Each detachable wing panel of a cargo aircraft needs a main spar, which takes the panel's bending and hands it to a metal tongue at the root.

Positions are along the spar, from the crank in the tongue.

- The tongue is 15 mm thick and 46 mm high, and lies ahead of the spar against a flat upright face. It reaches to 460 mm, and from 100 mm on its height tapers evenly to 22 mm at that end. Six M8 threads lie on its centreline, from 40 to 440 mm in steps of 80.
- Bending: 275 N m at 1 g where the tongue ends, falling to nothing at the tip. The limit is 3.8 g, and it mustn't break at 1.5 times that.
- Room between the skins over the spar's width: 66 mm at 20 mm, tapering evenly to 37 mm at 1,890 mm. Ribs slide on from the tip.
- Bolt heads must be reachable from behind before the wing is closed.
- The wing is then filled with foam.

Quantity: 80 a year.

Bending falls toward the tip and so does the room, so the spar tapers in both directions: 64 mm deep with 42 mm flanges at the root, 28 mm with 18 mm flanges at the tip. A constant section of the tip's size would be too weak where the tongue ends.

A channel gives the flat web that the tongue needs. Its open side faces aft, so a key reaches the bolt heads. I cut a tapered blank from 3 mm 6061-T6 by laser and fold it twice, with an inside radius of 7.5 mm, 2.5 times the thickness, to spare the hard sheet. The folds leave the web flat over 43 mm at its root end and 41 mm at 100 mm, so the tongue's edges overhang the flat there by up to 2.3 mm each. The folds curve away from them, and the tongue beds on the flat between.

At 460 mm the section modulus is about 5,900 mm³, so 275 N m gives 47 MPa per g. That is 178 MPa at the limit, below yield, and 267 MPa at ultimate load, below the alloy's strength of about 290.

The six 8.4 mm holes lie at mid-depth, where bending stress is nil.

The part in CadQuery (millimetres):

```python
"""Wing spar."""

import cadquery as cq


def spread(a, b, steps):
    return [a + (b - a) * k / steps for k in range(steps + 1)]


WING_SPAR_X, WING_SPAR_H, WING_SPAR_FLANGE, WING_SPAR_T, WING_SPAR_R = (20, 1890), (64, 28), (42, 18), 3, 7.5  # a tapered channel
TONGUE_BOLTS = spread(40, 440, 5)


def spar_size(ends, x):
    return ends[0] + (ends[1] - ends[0]) * (x - WING_SPAR_X[0]) / (WING_SPAR_X[1] - WING_SPAR_X[0])


def spar_depth(x):
    return spar_size(WING_SPAR_H, x)


def channel(x):
    """The wing spar's section at x."""
    half, flange, outer = spar_depth(x) / 2, spar_size(WING_SPAR_FLANGE, x), WING_SPAR_R + WING_SPAR_T
    return (
        cq.Workplane("YZ", origin=(x, 0, 0))
        .moveTo(flange, -half)
        .lineTo(outer, -half)
        .tangentArcPoint((0, outer - half), relative=False)
        .lineTo(0, half - outer)
        .tangentArcPoint((outer, half), relative=False)
        .lineTo(flange, half)
        .lineTo(flange, half - WING_SPAR_T)
        .lineTo(outer, half - WING_SPAR_T)
        .tangentArcPoint((WING_SPAR_T, half - outer), relative=False)
        .lineTo(WING_SPAR_T, outer - half)
        .tangentArcPoint((outer, WING_SPAR_T - half), relative=False)
        .lineTo(flange, WING_SPAR_T - half)
        .close()
        .val()
    )


spar = cq.Workplane(obj=cq.Solid.makeLoft([channel(x) for x in WING_SPAR_X], True))
bolts = (
    cq.Workplane("XZ")
    .pushPoints([(x, 0) for x in TONGUE_BOLTS])
    .circle(8.4 / 2)
    .extrude(400, both=True)
)

result = spar.cut(bolts)
```
